An excavator tool hangs from two upright cheek plates, 270 mm apart inside, that stand on a flat steel base; this part ties them together at the rear and must let two hoses run straight out, one of 29 mm centred 93 mm left of the middle and 32 mm above the base, the other of 21 mm centred 87 mm right and 70 mm above it. Turning the tool pushes 5.2 kN sideways on the rear mounting pin, 266 mm above the base, and the excavator's link needs everything above 170 mm free. It works outdoors among rubble, and 100 are needed a year.

The part has to brace two cheeks and still leave a wide, low gap for hoses. That makes it an upside-down U, laser-cut from 12.7 mm S355 and welded to the cheeks and the base.

The opening is 224 mm wide and 101 mm high. The larger hose's outer side lies 107.5 mm from the middle, so 4.5 mm remains beside it. That is too little to keep a hose off the steel as the tool swings, and edges left square, as the laser leaves them, could cut into the hoses. So the opening's edges are rounded to 3 mm on both faces after the plate is cut. The legs are 23 mm wide, and the cheeks they are welded to stiffen them.

The crosspiece does the bracing. It is 60 mm high and ends 161 mm above the base, under the link. If it alone kept the cheeks upright, each end would take 2.6 kN x 266 mm = 0.69 kN m, or 93 MPa with its lower edges rounded, which is low for this steel. A 25 mm radius in the opening's upper corners keeps a sharp notch out of the place where that bending is highest.

CAD program (build123d, mm):

```python
"""Back plate, drawn lying flat: x runs from the middle, y is the height and z the thickness. The base's top is at y = DECK (664), not at 0."""

import math
from build123d import *

PLATE_13 = 12.7


def both_sides(corners):
    """A symmetric outline from its right half."""
    return [*corners, *((-x, *rest) for x, *rest in reversed(corners))]


RING_TOP = 648
DECK = RING_TOP + 16
CHEEK_X = 135
BACK_PLATE = both_sides([(112, 765, 25), (112, DECK, 0), (CHEEK_X, DECK, 0), (CHEEK_X, 825, 0)])
HOSE_EDGE_R = 3  # on the opening's edges, both faces, where a hose can rub


def outline(corners, z=0):
    """A flat face with rounded corners, at height z."""
    points, arcs = [Vector(x, y, z) for x, y, _ in corners], []
    for k, (point, (_, _, radius)) in enumerate(zip(points, corners)):
        back, ahead = (points[k - 1] - point).normalized(), (points[(k + 1) % len(points)] - point).normalized()
        half = math.radians(back.get_angle(ahead)) / 2
        reach = radius / math.tan(half)
        arcs.append((point + back * reach, point + (back + ahead).normalized() * (radius / math.sin(half) - radius) if radius else None, point + ahead * reach))
    edges = [Edge.make_three_point_arc(*arc) for arc in arcs if arc[1] is not None]
    edges += [Edge.make_line(a[2], b[0]) for a, b in zip(arcs, arcs[1:] + arcs[:1]) if (a[2] - b[0]).length > 1e-6]
    face = Face(Wire(edges))
    return face if face.normal_at().Z > 0 else -face


corners = BACK_PLATE
thickness = PLATE_13
holes = ()
diameter = 0

with BuildPart() as plate:
    extrude(outline(corners), thickness)
    if holes:
        with Locations(*holes):
            Hole(diameter / 2)
    half_width, top, _ = BACK_PLATE[0]  # the opening's upper corner
    fillet([edge for edge in plate.edges().filter_by(Plane.XY) if abs(edge.center().X) < half_width + 1 and edge.center().Y < top + 1], HOSE_EDGE_R)

result = plate.part
```
